Gear case and base bearing of a robot finger; 600 a year. Datum: finger's base axis along x, y to the pads, z to the tip.
- Worm along z at y −13.3, 9.8 across, thrust 300 N at peak. Lower bush 10 mm outside; top bush 6 × 4, its 8 × 1 flange facing down at z 5.7.
- Gearmotor: face z −19.5, 20 across, pilot 11 × 0.8, M2 at x ±8.
- Wheel on the base axis: a toothed sector, radius 10.2, 6 wide, meshing with the worm. With the finger open it spans from 21° above −y to 118° below; closing turns it by up to 90°, away from the coupler pin.
- Phalanx hub: 7.1 wide, between two bushes 5.5 outside with 7.5 flanges inboard.
- Coupler pin: 2.5 mm at (4.68, −4.22), coupler outside the −x side.
- Mounting face z −19.5: M2 at x ±8, y −22.3 and −1.8.
- Angle sensor board at x 6.6: M1.6 at (−8.8, 4) and (−8.8, −2.6); lead down at x 8, y 2.6.
- Covers: M2 from both sides at (−5.2, −16.8), x ±10.2; moving skirts at radius 20.1 to 21.2 behind and 8.9 to 9.7 in front.

What matters most is that gearhead, worm and wheel line up. The motor's pilot seat and both bush seats are therefore bored along one axis in one set-up, stepping from 11 to 10 to 8.3 to 6 mm. A bolted case would add a joint to that line, so the knuckle is one milled piece of 7075.

Two cheeks 2.5 mm thick hold the base bushes, 8.2 mm apart. That leaves 0.55 mm on each side of the hub for the bushes' flanges and running play. Windows through the tower's front let the wheel reach the worm.

The foot is 7 mm thick. The tower narrows to 12 mm at the back, so the motor's screw heads, at x ±8, stand beside it. Above the base axis its rear is rounded to 19.8 mm about that axis, 0.3 inside the moving skirt; below it is flat, since the skirt reaches down only to z −2.95 with the finger open, and rises as it closes. The coupler pin runs through both cheeks, with 1.05 mm of metal round its hole. A slot in the foot takes the sensor's lead.

The model, in build123d:

```python
"""Knuckle."""

import math
from build123d import *

BASE_ANCHOR = (6.3, -42)
COUPLER_PIN_SEAT = 2.5
MODULE = 0.7
WORM_PITCH_D = 8.4
WORM_HALF = 4.5
WORM_BORE = 10
WHEEL_TEETH = 26
WHEEL_R = MODULE * WHEEL_TEETH / 2
WORM_OFFSET = WHEEL_R + WORM_PITCH_D / 2
TOP_BUSH_Z, WORM_END_GAP = 5.7, 0.3
MOTOR_PCD = 16
MOTOR_PILOT_D = 11
MOTOR_PILOT = 0.8
TOP_BUSH = (4, 6, 4)
TOP_BUSH_RIM = (8, 1)
AXIS_BUSH = (4.04, 5.5, 3)
CLEAR = {1.4: 1.6, 1.6: 1.8, 2: 2.2, 2.2: 2.4, 3: 3.4}
PITCH = {1.6: 0.35, 2: 0.4, 3: 0.5}
SEAT_LEAD = 0.2
FOOT_HALF, FOOT_BACK, FOOT_FRONT, FOOT_Z, FOOT_TOP = 10.2, -24, 8.5, -19.5, -12.5
NOSE_BACK, NOSE_TOP = 6.3, -9.7
TOWER_BACK, TOWER_FRONT, TOWER_TOP, TOWER_R = -19.6, -7.3, 9.8, 19.8
TOWER_HALF, TOWER_STEP = 6, -10.6  # narrower at the back, where the motor's screws stand beside it
CHEEK_IN, CHEEK_OUT, CHEEK_R = 4.1, 6.6, 5.9
WINDOW_HALF, WINDOW_R, WINDOWS = 3.7, 2.1, ((8, -8.6), (6.4, -10.6))  # half height and floor
FOOT_SCREWS = [(x, y) for x in (-8, 8) for y in (-22.3, -1.8)]
MOTOR_SCREWS = [(side * MOTOR_PCD / 2, -WORM_OFFSET) for side in (-1, 1)]
COVER_SCREW, COVER_THREAD = (-5.2, -16.8), 5.2
WIRE_NOTCH, WIRE_NOTCH_W = (8, 2.6), 3.2
LOBE_R = 2.3
SENSOR_SCREWS = [(-8.8, 4), (-8.8, -2.6)]
UP = (Align.CENTER, Align.CENTER, Align.MIN)


def polar(radius, angle, about=(0, 0)):
    return about[0] + radius * math.cos(math.radians(angle)), about[1] + radius * math.sin(math.radians(angle))


def bearing_of(a, b):
    return math.degrees(math.atan2(b[1] - a[1], b[0] - a[0]))


def belt(*wheels):
    """The face inside a belt that runs anticlockwise round wheels (x, y, r): r = 0 is a corner, r < 0 a hollow."""
    spans = []
    for a, b in zip(wheels, wheels[1:] + wheels[:1]):
        normal = bearing_of(a, b) - math.degrees(math.acos((a[2] - b[2]) / math.dist(a[:2], b[:2])))
        spans.append((polar(a[2], normal, a), polar(b[2], normal, b), polar(1, normal + 90)))
    edges = []
    for (start, end, way), (following, _, _) in zip(spans, spans[1:] + spans[:1]):
        edges.append(Edge.make_line(start, end))
        if math.dist(end, following) > 1e-6:
            edges.append(Edge.make_tangent_arc(end, way, following))
    return Face(Wire(edges))


def slab(x, y, z, mode=Mode.ADD):
    """A box between two values on each axis, in the part being built."""
    with Locations((min(x), min(y), min(z))):
        return Box(abs(x[1] - x[0]), abs(y[1] - y[0]), abs(z[1] - z[0]), align=Align.MIN, mode=mode)


def facing(point, way):
    return Location(Plane(point, z_dir=way))


def bore(point, way, d, depth, lead=0.0, pointed=False):
    """A hole from point along way in the part being built, with a lead-in and a drill's point if asked."""
    with Locations(facing(point, way)):
        Cylinder(d / 2, depth, align=UP, mode=Mode.SUBTRACT)
        if lead:
            Cone(d / 2 + lead, d / 2, lead, align=UP, mode=Mode.SUBTRACT)
        if pointed:
            with Locations((0, 0, depth)):
                Cone(d / 2, 0, 0.3 * d, align=UP, mode=Mode.SUBTRACT)


def tapped(point, way, d, depth):
    """A blind thread, with its core hole three pitches deeper."""
    bore(point, way, d, depth)
    bore(point, way, d - PITCH[d], depth + 3 * PITCH[d], pointed=True)


ANCHOR_PIN = polar(*BASE_ANCHOR)
PILOT_Z = FOOT_Z + MOTOR_PILOT

with BuildPart() as knuckle:
    with BuildSketch(Plane.YZ):
        add(belt((FOOT_BACK, FOOT_Z, 0), (FOOT_FRONT, FOOT_Z, 0), (FOOT_FRONT, NOSE_TOP, 0), (NOSE_BACK, NOSE_TOP, 0),
                 (NOSE_BACK - 1.7, FOOT_TOP + 1.7, -1.7), (TOWER_FRONT + 1.7, FOOT_TOP + 1.7, -1.7), (TOWER_FRONT + 1.7, -CHEEK_R - 1.7, -1.7),
                 (*ANCHOR_PIN, LOBE_R), (0, 0, CHEEK_R), (TOWER_FRONT + 1.7, CHEEK_R + 1.7, -1.7), (TOWER_FRONT, TOWER_TOP, 0),
                 (TOWER_BACK, TOWER_TOP, 0), (TOWER_BACK - 1.7, FOOT_TOP + 1.7, -1.7), (FOOT_BACK + 0.4, FOOT_TOP, 0)))
    extrude(amount=FOOT_HALF, both=True)
    with BuildSketch(Plane.YZ):  # the proximal shell's skirt turns round the tower
        with Locations((TOWER_BACK, 0)):
            Rectangle(TOWER_STEP - TOWER_BACK, TOWER_TOP, align=Align.MIN)
        Circle(TOWER_R, mode=Mode.SUBTRACT)
    extrude(amount=FOOT_HALF, both=True, mode=Mode.SUBTRACT)
    for side in (-1, 1):
        slab((side * CHEEK_OUT, side * FOOT_HALF), (FOOT_BACK, NOSE_BACK - 1.7), (FOOT_TOP, TOWER_TOP), Mode.SUBTRACT)
        slab((side * CHEEK_OUT, side * FOOT_HALF), (0, FOOT_FRONT), (NOSE_TOP, TOWER_TOP), Mode.SUBTRACT)
        with BuildSketch(Plane.YZ.offset(side * TOWER_HALF)):
            add(belt((FOOT_BACK, FOOT_TOP, 0), (TOWER_STEP - 1.6, FOOT_TOP + 1.6, 1.6), (TOWER_STEP, TOWER_TOP, 0), (FOOT_BACK, TOWER_TOP, 0)))
        extrude(amount=side * (CHEEK_OUT - TOWER_HALF), mode=Mode.SUBTRACT)
    slab((-CHEEK_IN, CHEEK_IN), (TOWER_FRONT, FOOT_FRONT), (-CHEEK_R - 1.7, TOWER_TOP), Mode.SUBTRACT)
    for half, floor in WINDOWS:
        with BuildSketch(Plane.XZ.offset(-floor)):
            RectangleRounded(2 * WINDOW_HALF, 2 * half, WINDOW_R)
        extrude(amount=floor, mode=Mode.SUBTRACT)
    foot, up = (0, -WORM_OFFSET, FOOT_Z), (0, 0, 1)
    bore(foot, up, MOTOR_PILOT_D, MOTOR_PILOT, SEAT_LEAD)
    bore((0, -WORM_OFFSET, PILOT_Z), up, WORM_BORE, WORM_HALF + WORM_END_GAP - PILOT_Z, SEAT_LEAD)
    bore(foot, up, TOP_BUSH_RIM[0] + 0.3, TOP_BUSH_Z + TOP_BUSH_RIM[1] - FOOT_Z)
    bore(foot, up, TOP_BUSH[1], TOWER_TOP - FOOT_Z)
    for side in (-1, 1):
        bore((side * CHEEK_OUT, 0, 0), (-side, 0, 0), AXIS_BUSH[1], CHEEK_OUT, SEAT_LEAD)
        tapped((side * FOOT_HALF, *COVER_SCREW), (-side, 0, 0), 2, COVER_THREAD)
    bore((-CHEEK_OUT, *ANCHOR_PIN), (1, 0, 0), COUPLER_PIN_SEAT, 2 * CHEEK_OUT, SEAT_LEAD / 2)
    for places, d in ((MOTOR_SCREWS, CLEAR[2]), (FOOT_SCREWS, 2)):
        for x, y in places:
            bore((x, y, FOOT_Z), up, d, FOOT_TOP - FOOT_Z)
    for y, z in SENSOR_SCREWS:
        bore((0, y, z), (1, 0, 0), 1.6, CHEEK_OUT)
    with BuildSketch(Plane.XY.offset(FOOT_Z)):
        with Locations((WIRE_NOTCH[0] + 2, WIRE_NOTCH[1])):
            SlotCenterToCenter(4, WIRE_NOTCH_W)
    extrude(amount=FOOT_TOP - FOOT_Z, mode=Mode.SUBTRACT)

result = knuckle.part
```
